A steered front wheel of a field rover turns on a 25 mm vertical shaft, and this part is the fixed upright round it. Heights are from the soil. Holders for 28 mm plain bushes plug 25 mm deep into both ends, bedded in epoxy with 0.3 mm of play, and need at least 3 mm of wall round the bush; their flanges meet the part at 395.5 and 800 mm. Two square U-bolts, for a 40 mm square section, clamp it to the frame at 510 and 626 mm. A block with a 40 mm square opening grips it from 742 mm up and carries the steering motor.

When the wheel hits a clod, 400 N act horizontally at the soil. The part stands in mud and weather, and 20 are made each year.

Everything on this upright clamps or plugs in, so it can be a plain square tube without a hole, 404.5 mm long. The U-bolts and the motor's block fix the outside at 40 mm.

The shaft's bushes sit at about 400 and 795 mm, so the lower one pushes with 400 x 795 / 395 = 805 N. The critical section is at the lower U-bolt, 110 mm above it: 89 N m. Steel of 40 x 40 x 2 has a modulus of about 3.5 cm³, which gives 25 MPa against a yield of 235.

Aluminium with a 3 mm wall would be strong enough too, and half the 0.9 kg. But the steel tube is about twice as stiff, which keeps the wheel upright. Less the play for the epoxy, its 36 mm bore also leaves 3.85 mm of holder round a 28 mm bush, where the thicker wall would leave 2.85, under the 3 mm needed.

Mild steel rusts in the field, so the sawn tube is powder coated. Before that, the weld seam inside is filed flush for 25 mm at both ends, and these stretches of the bore are masked, so that the holders go in and their epoxy grips bare steel.

The model, in FreeCAD:

```python
"""Post. x is up; the origin is at the tube's middle, 597.75 mm above the soil."""

import FreeCAD as App
import Part
from FreeCAD import Vector

TUBE, TUBE_R = 40, 3
CROWN_TOP = 387
THIN_WALL = 2
THRUST_T = 2
BUSH_FLANGE = 1.5
INSERT_FLANGE = 5
POST_FOOT, POST_TOP = CROWN_TOP + THRUST_T + BUSH_FLANGE + INSERT_FLANGE, 800


def rounded_bar(length, side, radius):
    """A square bar along x, centred on the origin, with its long edges rounded."""
    bar = Part.makeBox(length, side, side, Vector(-length / 2, -side / 2, -side / 2))
    long_edges = [e for e in bar.Edges if e.BoundBox.XLength > length / 2]
    return bar.makeFillet(radius, long_edges)


def square_tube(length, wall, side=TUBE, radius=TUBE_R):
    """A tube along x."""
    outer = rounded_bar(length, side, radius)
    inner = rounded_bar(length, side - 2 * wall, radius - wall)
    return outer.cut(inner)


result = square_tube(POST_TOP - POST_FOOT, wall=THIN_WALL)
Part.show(result)
```
